A driverless carrier's drive wheel needs a centre between its tyre and its axle. Positions are in mm along the axle from the face of the axle's flange, outward positive.

1. The axle flange is 79.96 in diameter and 14 thick, with six M8 threads on a 62 circle.
2. The tyre is bought: 200 x 60, on a steel band of 160 nominal bore (159.7 when free) and 4 wall that is pressed on. It must stand from -50 to +10.
3. A fixed bearing housing, 82 in diameter, reaches out to -16 inside the wheel.
4. Load: 1.7 kN on the tyre, with up to 180 Nm of drive torque.
5. The wheel must come off straight outward for a new tyre, with axle and bearings left in place.
6. Nothing may stand beyond +20: the edge of the vehicle's side bumper is at +22.
7. Indoor floors. 300 a year.

The tyre has to sit back over the bearing housing while the bolts stay reachable from outside. That makes the hub a cup: a disc against the axle flange, and a rim that reaches inward from it. It is turned from C45.

The disc is 13 mm thick over the flange. An 80 mm recess, 3 deep, centres it there, so the bolts only clamp. With 12 kN in each M8 and a friction of 0.15, six bolts hold 6 x 12,000 x 0.15 x 0.031 = 335 Nm, against 180.

The rim is 9 mm thick and 142 inside, which leaves 30 mm all round the housing. Its seat measures 160.08 for the press fit. A shoulder 3 mm high backs the tyre's band at +10 and stays within the band's 4 mm wall.

Recess, hollow and tyre seat are turned in one chucking, so the tyre runs true to the axle. The outer face follows in a second.

CAD program (CadQuery, mm):

```python
"""Wheel hub. Drawn along the axle, z outward; the face of the axle's flange, the brief's zero, is at z = 85."""

import cadquery as cq

tight = 0.04
CLEAR = {3: 3.4, 4: 4.5, 5: 5.5, 6: 6.6, 8: 9, 10: 11, 12: 13.5}  # ISO 273

wheel_w = 60
track = 750
rocker_x = 310
hub_face = 85
hub_pilot = 80
wheel_pcd = 62
rim_d = 160
tyre_z = track / 2 - rocker_x - wheel_w / 2
hub_top = tyre_z + wheel_w + 3  # a shoulder backs the tyre's band

pilot_r = hub_pilot / 2
bore_r = rim_d / 2 - 9
band_r = rim_d / 2 + tight
shoulder_r = rim_d / 2 + 3
size = 0.5  # chamfer on the square outer edges
lead = 1  # chamfer where the tyre goes on

# A turned section (radius, z)
hub_section = [
    (0, hub_face),
    (pilot_r, hub_face),
    (pilot_r, hub_face - 3 + size),
    (pilot_r + size, hub_face - 3),
    (bore_r, hub_face - 3),
    (bore_r, tyre_z + size),
    (bore_r + size, tyre_z),
    (band_r - lead, tyre_z),
    (band_r, tyre_z + lead),
    (band_r, tyre_z + wheel_w),
    (shoulder_r - size, tyre_z + wheel_w),
    (shoulder_r, tyre_z + wheel_w + size),
    (shoulder_r, hub_top - size),
    (shoulder_r - size, hub_top),
    (0, hub_top),
]

hub = (
    cq.Workplane("XZ")
    .polyline(hub_section)
    .close()
    .revolve(360, (0, 0), (0, 1))
    .faces(">Z")
    .workplane(origin=(0, 0, hub_top))
    .polarArray(wheel_pcd / 2, 0, 360, 6)
    .hole(CLEAR[8])
)

result = hub
```
